- Landing leg of a spraying drone, between a skid and the frame, leaning 21° outward.
- Datum: the skid's axis, measured up along the leg.
- Lower socket: bore 25.1 mm, floor at 12 mm, M4 cross bolt at 32 mm.
- Upper socket: bore 25.1 mm, mouth at 358 mm, M4 cross bolt at 372 mm, floor at 395 mm.
- Both bolts lie in the plane of the lean.
- A clamp that carries part of the spray tank grips the leg at 262 mm, with a bore of 25.1 mm.
- Load: 200 N straight up at the skid in a hard landing.
- Weight counts, as it flies. Outdoors, with spray mist and mud.
- 960 a year.

Between two sockets and a clamp of one bore, a plain round tube does everything. It is drawn 6061-T6, sawn to 383 mm, drilled in a jig and anodised.

What remains to choose is the wall. The landing load acts 372 × sin 21° = 133 mm outboard of the upper bolt, which makes 27 N m. The bolts lie in the plane of bending, so their holes take metal from the most stressed sides. With a 1 mm wall the net section there sees 80 MPa, ignoring the help from the socket round it. Even a threefold peak on the plain section's 61 MPa stays under the yield point of about 270 MPa. A thicker wall would only add weight.

The 4.5 mm holes go through both walls, 20 and 360 mm from the lower end. One jig drills both, so the two bolts line up and the skid comes out level.

The model, in FreeCAD:

```python
"""Leg. z = 0 is its lower end, 12 mm above the skid's axis; LEG_FROM, LEG_TO and LEG_BOLTS are measured from that axis."""

import FreeCAD as App
import Part
from FreeCAD import Vector

CLEAR = {3: 3.4, 4: 4.5, 5: 5.5}  # clearance holes
LEG_D = 25
LEG_WALL = 1
LEG_FROM = 12
LEG_TO = 395
LEG_BOLTS = (32, 372)

LEG_HOLES_ALONG = [(z - LEG_FROM, CLEAR[4], 2) for z in LEG_BOLTS]
d = LEG_D
wall = LEG_WALL
length = LEG_TO - LEG_FROM
holes = LEG_HOLES_ALONG

part = Part.makeCylinder(d / 2, length).cut(Part.makeCylinder(d / 2 - wall, length))
for z, hole, walls in holes:
    # 1 mm over at each end
    part = part.cut(Part.makeCylinder(hole / 2, d * walls / 2 + 2, Vector(d / 2 + 1, 0, z), Vector(-1, 0, 0)))

result = part
Part.show(result)
```
